Each leg of a filming drone stands on a 10 mm tube 300 mm long, and this piece joins the two. With the ground under the tube's axis as datum, the leg is a 25 × 4 mm strip whose inner face is 0.5 mm inboard of that axis; it ends 12.2 mm up, starts to curve inward at 34.4 mm, and has four 2.7 mm holes at heights of 16 and 36 mm, 5.5 mm either side of its middle. A hard landing on the tube's toe pushes up with 53 N at 150 mm from the middle, a 2 mm cross pin secures the tube, only the tube should touch the ground, and we need 300 a year.

A toe landing twists the joint with 53 N × 150 mm = 8 N m, so the tube needs a long grip and the leg a wide bolt pattern. Sintered PA12 makes saddle, plate and struts in one piece without a mould.

The saddle is 54 mm long with a 10.4 mm bore and a 1.8 mm wall. It is cut off flat 2 mm above the ground, so the tube takes the wear. The opening this leaves is about 8.5 mm wide, so a 10 mm tube can't drop out and is slid in from the end.

A 3 mm plate, 24 mm wide, lies against the leg's inner face. The four bolts are 11.4 mm from their centre, so the worst loaded carries about 180 N, or 24 MPa on the nylon, roughly half its strength. Struts 3.1 mm wide run from the saddle's ends up to the plate. The plate's top is relieved by up to 0.25 mm where the leg begins to curve.

The model, in build123d:

```python
"""Skid bracket. A saddle round the skid, a plate against the leg and two struts; measured from the floor under the skid."""

import math
from build123d import *

FLOOR_Z = 190
M25_CLEAR = 2.7
ARCH_W = 25
ARCH_T = 4
ARCH_R = 162
KNEE_R = 22
KNEE_ANGLE = 20
FOOT_X = 174.5
BOLT_PITCH = 11
SKID_X = 173
SKID_D = 10
LEG_BOLTS_Z = [16, 36]
BRACKET_T, BRACKET_TOP, SADDLE_L, SADDLE_WALL, STRUT_W = 3, 41, 54, 2, 3.6
SKID_PIN_D = 2
SINTERED_PLAY = 0.4  # of a seat in sintered nylon


def turned(*profile):
    """A body of revolution about z through (diameter, height) points."""
    with BuildPart() as p:
        with BuildSketch(Plane.XZ):
            Polygon(*[(d / 2, z) for d, z in profile], align=None)
        revolve(axis=Axis.Z)
    return p.part


ARCH_TOP = FLOOR_Z - ARCH_T / 2
BOW_Z = ARCH_TOP - KNEE_R - (ARCH_R - KNEE_R) * math.cos(math.radians(KNEE_ANGLE))
LEG_BOLTS = [(sy * BOLT_PITCH / 2, z) for z in LEG_BOLTS_Z for sy in (1, -1)]
BRACKET_X = FOOT_X - ARCH_T / 2 - SKID_X

saddle_r, bore, end, strut_top = SKID_D / 2 + SADDLE_WALL, SKID_D + SINTERED_PLAY, SADDLE_L / 2, LEG_BOLTS_Z[1] - 2
with BuildPart() as p:
    with BuildSketch(Plane.YZ.offset(BRACKET_X)):
        with Locations((0, SKID_D / 2)):
            RectangleRounded(ARCH_W - 1, BRACKET_TOP - SKID_D / 2, 2, align=(Align.CENTER, Align.MIN))
        Polygon((SADDLE_L / 2 - STRUT_W, SKID_D - 2), (SADDLE_L / 2, SKID_D - 2), (ARCH_W / 2 - 0.5, strut_top), (ARCH_W / 2 - 0.5 - STRUT_W, strut_top), align=None)
        mirror(about=Plane.YZ)
        with Locations(*LEG_BOLTS):
            Circle(M25_CLEAR / 2, mode=Mode.SUBTRACT)
    extrude(amount=-BRACKET_T)
    with BuildSketch(Plane.XZ):  # relief where the leg begins to bow
        Polygon((BRACKET_X, BOW_Z), (BRACKET_X, BRACKET_TOP), (BRACKET_X - 0.25, BRACKET_TOP), align=None)
    extrude(amount=SADDLE_L / 2, both=True, mode=Mode.SUBTRACT)
    with Locations((0, 0, SKID_D / 2)):
        Cylinder(saddle_r, SADDLE_L, rotation=(90, 0, 0))
        add(turned((0, -end), (bore + 0.8, -end), (bore, 0.4 - end), (bore, end - 0.4), (bore + 0.8, end), (0, end)), rotation=(90, 0, 0), mode=Mode.SUBTRACT)
        Cylinder((SKID_PIN_D + SINTERED_PLAY) / 2, 3 * SKID_D, rotation=(0, 90, 0), mode=Mode.SUBTRACT)
    split(bisect_by=Plane.XY.offset(2))

result = p.part
```
